A 29 kg battery lies across a hospital robot, its underside 24 mm above the steel base plate, and has to be kept from sliding out at either end. At one end it carries two 6 mm pins and at the other two M6 threads, both pairs 22 mm apart and 40 mm above the plate; the plate offers two M6 threads 22 mm apart, 19 mm out from the battery's end face. One design should serve both ends, hold 150 N sideways when the robot is pushed to the point of tipping, and stay within 25 mm of the pair's centre because a wheel opening lies alongside. The yearly need is 400.

Pins and screws sit at the same places, so one angle with plain 6.6 mm holes serves both ends: the battery's pins slip into one stop, and the other is screwed on after it.

The weakest section is the foot at its two holes, where 44 mm of width shrinks to 30.8 mm. The load of 150 N, 38.5 mm above the middle of the foot, gives 125 MPa there in 3 mm sheet. In 2 mm sheet it would be about 285 MPa, over the 235 MPa at which S235 yields. So it is 3 mm thick, laser-cut and bent once.

The wall rises 52 mm, which covers the lowest 28 mm of the battery's end and leaves about 9 mm of sheet above the holes. The foot points away from the battery, so a key reaches its screws from above with the battery in place. Powder coat protects it.

The part in build123d (millimetres):

```python
"""Battery stop. The left one takes the lamp battery's two pins; the right one is screwed to it"""

from build123d import *

SHEET_T, TRAY_T = 2, 3
END_STOP_LINE = [(-30, 0), (0, 0), (0, 52)]
END_STOP_W = 44
END_STOP_SCREWS = (-19, 22)
END_STOP_HOLE_Z = 40
CLEAR = {3: 3.4, 4: 4.5, 5: 5.5, 6: 6.6, 8: 9}


def grid(dx, dy):
    return [(x, y) for x in sorted({-dx / 2, dx / 2}) for y in sorted({-dy / 2, dy / 2})]


def flange_holes(screws):
    return [(screws[0], y) for _, y in grid(0, screws[1])]


def wall_of(line):
    """The outer face of a bracket's second leg: x along the bend, y along the leg, z out of the sheet."""
    leg = Vector(line[2][0], 0, line[2][1]).normalized()
    return Plane((0, 0, 0), (0, 1, 0), Vector(0, 1, 0).cross(leg)).location


END_STOP_HOLES = [wall_of(END_STOP_LINE) * Pos(x, END_STOP_HOLE_Z) for x, _ in grid(END_STOP_SCREWS[1], 0)]
PZ = (0, 0, 1)


def bent_strip(line, thickness, width):
    """Sheet on the left of a line in XZ, bent with an inside radius of one thickness."""
    points = [Vector(p) for p in line]
    normals = [Vector(PZ).cross(b - a).normalized() for a, b in zip(points, points[1:])]
    pairs = list(zip(normals[:1] + normals, normals + normals[-1:]))
    others = [p + (a + b) * (thickness / (1 + a.dot(b))) for p, (a, b) in zip(points, pairs)]
    with BuildPart() as strip:
        with BuildSketch(Plane.XZ) as section:
            Polygon(*points, *others[::-1], align=None)
            for point, other, (a, b) in list(zip(points, others, pairs))[1:-1]:
                inside, outside = (other, point) if a.cross(b).Z > 0 else (point, other)
                fillet(section.vertices().sort_by_distance(inside)[0], thickness)
                fillet(section.vertices().sort_by_distance(outside)[0], 2 * thickness)
        extrude(amount=width / 2, both=True)
    return strip.part


def bracket(line, width, screws, d, thickness=SHEET_T):
    with BuildPart() as angle:
        add(bent_strip(line, thickness, width))
        with Locations(flange_holes(screws)):
            Hole(CLEAR[d] / 2)
    return angle.part


with BuildPart() as angle:
    add(bracket(END_STOP_LINE, END_STOP_W, END_STOP_SCREWS, 6, TRAY_T))
    with Locations(END_STOP_HOLES):
        Hole(CLEAR[6] / 2, TRAY_T)

result = angle.part
```
